A small floor robot drives on two wheels and needs tyres that grip hard floors and climb 3 mm floor strips. The axle has to run 31 mm above the floor.

The hub is rigid plastic. Measured from its inner face, a flange 57 across fills the first 1 mm; the rim, 54 across, follows up to 16 mm. Six keys stand on the rim at equal angles, 2.4 wide and 0.8 high, along its whole width. The tyre must not stand out past the rim's outer edge.

Each wheel carries up to 7.6 N. It turns at 92 rpm with 0.11 N·m, and sees 0.39 N·m when it stalls. Dust, hair and damp floors are normal. The tyre is fitted by hand, without adhesive. We need 200,000 a year.

Grip matters most, so I choose natural rubber, compression moulded and parted at the middle of the tread. The tyre is 62 across and 15 wide, which fills the rim from its flange to its edge.

Its bore is 52.5 on a 54 rim. That 3% stretch holds it in place without glue and still lets a hand pull it on. It also lifts the tread by about 0.7 mm, which is still to be taken off the mould. Slots in the bore take the six keys; at a stall each key passes 0.39/(0.027 x 6) = 2.4 N, so the tyre cannot creep round.

Thirty-six cross grooves, 1.4 wide and 1.2 deep, give the edge of a strip something to catch. They are set so that each key lies under a solid rib, where 3.2 mm of rubber remains. The tread's edges are rounded by 0.8.

The model, in build123d:

```python
"""Tyre."""

import math
from build123d import *

CUT = Mode.SUBTRACT
DRAFT = 0.6
TYRE_D = 62
TYRE_W = 16
TREAD_RIBS = 36
TREAD_GROOVE = 1.4
RIM_D = 54
RIM_KEYS = 6
TYRE_STRETCH = 1.5


def disc(d, *places):
    with BuildSketch() as sketch:
        with Locations(*places or [(0, 0)]):
            Circle(d / 2)
    return sketch.sketch


def slab(x0, x1, y0, y1, r=0, grow=0):
    with BuildSketch() as sketch:
        with Locations(((x0 + x1) / 2, (y0 + y1) / 2)):
            Rectangle(x1 - x0 + 2 * grow, y1 - y0 + 2 * grow)
        if r and r + grow > 0:
            fillet(sketch.vertices(), r + grow)
    return sketch.sketch


def tile(size, at=(0, 0), r=0, grow=0):
    return slab(at[0] - size[0] / 2, at[0] + size[0] / 2, at[1] - size[1] / 2, at[1] + size[1] / 2, r, grow)


def round_about(outline, count, start=0):
    return Sketch([f for k in range(count) for f in (Rot(0, 0, start + 360 * k / count) * outline).faces()])


def prism(outline, z0, z1, lean=DRAFT, edge=0, behind=0):
    """The outline at z0, narrowing by its draft toward z1; edge rounds the far end, behind runs on past z0."""
    way = math.copysign(1, z1 - z0)
    solids = []
    for face in outline.faces():
        solid = Solid.extrude(Pos(0, 0, z0 - way * behind) * face, (0, 0, z1 - z0 + way * behind))
        if lean:
            walls = [f for f in solid.faces() if abs(f.normal_at().Z) < 0.5]
            solid = solid.draft(walls, Plane((0, 0, z0), z_dir=(0, 0, way)), lean)
        if edge > 0:
            solid = solid.fillet(edge, solid.faces().sort_by(Axis.Z)[-1 if way > 0 else 0].outer_wire().edges())
        solids.append(solid)
    return Part(solids)


def pad(outline, z0, z1, lean=DRAFT, **more):
    add(prism(outline, z0, z1, lean, **more).solids())


def pocket(outline, z0, z1, lean=DRAFT, **more):
    add(prism(outline, z0, z1, lean, **more).solids(), mode=CUT)


def rim_keys(grow=0):
    return round_about(slab(RIM_D / 2 - 1, RIM_D / 2 + 0.8, -1.2, 1.2, grow=grow), RIM_KEYS)


with BuildPart() as tyre:
    pad(disc(TYRE_D), 1, TYRE_W, 0)
    fillet(tyre.edges().filter_by(GeomType.CIRCLE), 0.8)
    pocket(round_about(tile((2 * 1.2, TREAD_GROOVE), (TYRE_D / 2, 0)), TREAD_RIBS, 180 / TREAD_RIBS), 1, TYRE_W, 0)
    pocket(disc(RIM_D - TYRE_STRETCH) + rim_keys(), 1, TYRE_W, 0)  # stretched over the rim

result = tyre.part
```
